This stub axle carries one wheel of a tracked vehicle, overhung from a steel plate. The wheel turns on two 6204 bearings, 20 x 47 x 14 mm, held apart by a spacer so that they measure 88 mm overall; an M16 washer 3 mm thick and a 19.6 mm high lock nut clamp their inner rings. From the inner bearing's inboard face, the datum, the wheel's load acts 44 mm outboard. The carrying plate lies inboard. It is either 10 mm thick, from 21 to 31 mm, or 15 mm thick, from 18.5 to 33.5 mm, and is pierced to suit. The hull begins at 46 mm. The worst load is 2,950 N across the axle, and wheels must come off on site. We use 480 a year in mud and water.

One axle serves both plates if its root is long enough for the thicker one. At 39 mm it stands out 5.5 mm behind that plate and 8 mm behind the thin one, for a weld on each side, and stays 7 mm clear of the hull.

The root is 24.8 mm across. Its step down to the seat is the shoulder for the inner bearing, and touches only the inner ring. The bending there is 2,950 x 44 = 130 N m on a 20 mm section, or 166 MPa, less than half the yield of S355.

The load stands still on the inner rings, so a sliding g6 seat is enough and the wheel can be drawn off by hand. The seat ends 1 mm short of the bearings' outer face, so that the nut clamps the rings and not the axle. The M16 end is long enough to fill the lock nut.

It is turned from bright bar, with a centre hole for the tailstock, as the slender end would spring away from the tool.

The part in CadQuery (millimetres):

```python
"""Wheel axle."""

import cadquery as cq

LEAD_IN = 0.5  # chamfer on shaft ends and bore mouths
CENTRE_HOLE = (4, 3.5)  # 60 degrees, across and deep, for the tailstock
WELD_FIT = 0.2  # play of a round piece in the hole that it is welded into
WHEEL_BEARING = (20, 28.6, 47, 14)  # 6204: bore, over the inner ring, outside, width
BEARING_SPAN = 88  # over both bearings
AXLE_D, AXLE_ROOT, AXLE_THREAD, AXLE_TAIL = 25, 39, 16, 24

root = AXLE_ROOT

seat, neck, end = WHEEL_BEARING[0] - 0.01, BEARING_SPAN - 1, BEARING_SPAN + AXLE_TAIL  # g6: the load stands still on the inner rings
root_r, seat_r, thread_r = (AXLE_D - WELD_FIT) / 2, seat / 2, AXLE_THREAD / 2

axle = (
    cq.Workplane("XZ")
    .polyline([
        (0, -root),
        (root_r - 1, -root),
        (root_r, -root + 1),
        (root_r, 0),
        (seat_r, 0),
        (seat_r, neck - LEAD_IN),
        (seat_r - LEAD_IN, neck),
        (thread_r, neck),
        (thread_r, end - 1.5),
        (thread_r - 1.5, end),
        (CENTRE_HOLE[0] / 2, end),
        (0, end - CENTRE_HOLE[1]),
    ])
    .close()
    .revolve(360, (0, 0, 0), (0, 1, 0))
)

result = axle
```
